Where wires leave a hollow robot joint, they plug into the next link's cable. The plugs need a holder that keeps the joint's twisting, up to a full turn either way, from their contacts. Origin on the joint axis, x along the link.
- Two M3 pillars at (0, ±17), with level tops.
- The wires rise along the axis in a bundle up to 12 mm thick. They are already threaded when the holder goes in, and it should come out without cutting them.
- Two plug pairs lie side by side along x, from x = 20 to 44.8 mm. They are 12.9 and 6.9 mm wide and 8.3 mm high.
- Before the plugs, the wires lie flat, 14.5 mm wide.
- The way in is a round opening of 55 mm on the axis. Two screw bosses, 10 mm wide, stand into it from +y and -y, with 42 mm between them.
- 2,000 a year.

The holder must get past wires that are already in place, so it cannot be a closed ring. I cut a half ring from 1.5 mm galvanised sheet, 8 mm wide on a 17 mm radius, with a 3.4 mm hole at each end for the pillars. Its open side slides round the bundle, with 26 mm between the ends.

A tongue runs out to x = 37 mm under the plugs. It is 19.8 mm wide, exactly the two plugs together, so one cable tie round the tongue grips both. At x = 15 mm two 3 mm holes, 15.5 mm apart, take a second tie over the flat wires. That one stops the twist before it reaches the contacts.

The part is about 41 x 42 mm and enters the opening when shifted 12 mm back along x, where its widest place also passes behind the two bosses. It is flat, so laser cutting finishes the form, and deburring protects ties and wires.

The part in CadQuery (millimetres):

```python
"""Plug bracket."""

import math
import cadquery as cq

CLEAR = {2: 2.4, 2.5: 2.9, 3: 3.4, 4: 4.5, 6: 6.6}
BRACKET_POSTS = 34
BRACKET_T = 1.5
INLINE_W = {"Inline plug": 12.9, "Bus inline plug": 6.9}
TONGUE_W, TONGUE_END = sum(INLINE_W.values()), 37
WIRE_TIE_X = 15
WIRES_W = 14.5


def circle_of(pcd, count, start=0.0):
    turns = [math.radians(start + 360 * k / count) for k in range(count)]
    return [(pcd / 2 * math.cos(t), pcd / 2 * math.sin(t)) for t in turns]


BRACKET_HOLES = circle_of(BRACKET_POSTS, 2, 90)

BOW_W = 8
mid = BRACKET_POSTS / 2
inner, outer = mid - BOW_W / 2, mid + BOW_W / 2

bow = (
    cq.Workplane("XY")
    .moveTo(0, -outer)
    .threePointArc((outer, 0), (0, outer))
    .threePointArc((-BOW_W / 2, mid), (0, inner))
    .threePointArc((inner, 0), (0, -inner))
    .threePointArc((-BOW_W / 2, -mid), (0, -outer))
    .close()
    .extrude(BRACKET_T)
)

tongue = (
    cq.Workplane("XY")
    .box(TONGUE_END - WIRE_TIE_X, TONGUE_W, BRACKET_T, centered=(False, True, False))
    .edges("|Z")
    .fillet(1)
    .translate((WIRE_TIE_X, 0, 0))
)

bracket = (
    bow.union(tongue)
    .faces(">Z")
    .workplane(origin=(0, 0, 0))
    .pushPoints([(WIRE_TIE_X, y * (WIRES_W + 1) / 2) for y in (-1, 1)])
    .hole(3)
    .faces(">Z")
    .workplane(origin=(0, 0, 0))
    .pushPoints(BRACKET_HOLES)
    .hole(CLEAR[3])
)

result = bracket
```
